- Board that carries a small hand-cranked wool carder on a table. 300 a year.
- Datum: centre of the underside; x right, y back, z up.
- Two side frames, 8 mm thick, stand against its long edges at y = ±60. The drums between them have at most 0.4 mm of end float each way, so this width must stay put through the seasons.
- Each frame is held by eight 2.6 × 25 screws at z = 12, x = −60.5, −44.9, −29.3, −13.7, 48.7, 64.3, 79.9 and 95.5.
- A feed ramp stands on top from x = −147. Four 3.5 × 30 countersunk wood screws come from below at x = −112 and −57, y = −20 and 40, and need 10 to 15 mm in the ramp.
- Rubber feet, 12 mm across, at x = ±140, y = ±53.
- The frames end at x = 101.5. Beyond them, a table clamp's jaw reaches 25 mm in over the board.
- Load: 100 N up or down, 142 mm in front of the centre line.

Width stability decides the material. Solid wood 120 mm across the grain can move by a millimetre between a dry and a damp room, more than the drums' float. Birch plywood hardly moves, and it saws cheaply from sheet.

At 18 mm thick it leaves 12 mm of each ramp screw in the ramp. The length is 294 mm: it carries the feet at the very corners, where they resist tipping best, and leaves 45 mm bare for the clamp.

The frame screws enter 17 mm into the plywood's edge. I drill 1.9 mm pilots 20 mm deep in a jig, so that the screws neither split the plies nor bottom. The ramp's holes are 4 mm, countersunk to 7 mm so that the heads stay off the table. The top edges get a 0.8 mm chamfer on the router, and the board is painted.

The part in CadQuery (millimetres):

```python
"""Base."""

import cadquery as cq

BASE_L, BASE_W, BASE_T, BASE_CHAMFER = 294, 120, 18, 0.8  # for heavy batts, the user's bench clamp goes on its bare right end
RAMP_SCREWS = [(x - BASE_L / 2, y) for x in (35, 90) for y in (-20, 40)]
RAMP_SCREW_D = 3.5
RAMP_CLEAR = 4
SCREW_Z = 12
SCREW_FIRST = -60.5
SCREW_PITCH = 15.6
SCREW_XS = [SCREW_FIRST + SCREW_PITCH * k for k in (0, 1, 2, 3, 7, 8, 9, 10)]
BASE_PILOT = 1.9
BASE_PILOT_DEEP = 20
INSIDE = BASE_W / 2

base = (
    cq.Workplane("XY")
    .box(BASE_L, BASE_W, BASE_T, centered=(True, True, False))
    .faces(">Z")
    .edges()
    .chamfer(BASE_CHAMFER)
)

for side in (-1, 1):
    side_plane = cq.Plane(origin=(0, side * INSIDE, SCREW_Z), xDir=(1, 0, 0), normal=(0, side, 0))
    base = (
        base.copyWorkplane(cq.Workplane(side_plane))
        .pushPoints([(x, 0) for x in SCREW_XS])
        .hole(BASE_PILOT, BASE_PILOT_DEEP)
    )

# seen from below, y runs the other way
underside = cq.Plane(origin=(0, 0, 0), xDir=(1, 0, 0), normal=(0, 0, -1))
base = (
    base.copyWorkplane(cq.Workplane(underside))
    .pushPoints([(x, -y) for x, y in RAMP_SCREWS])
    .cskHole(RAMP_CLEAR, 2 * RAMP_SCREW_D, 90)
)

result = base
```
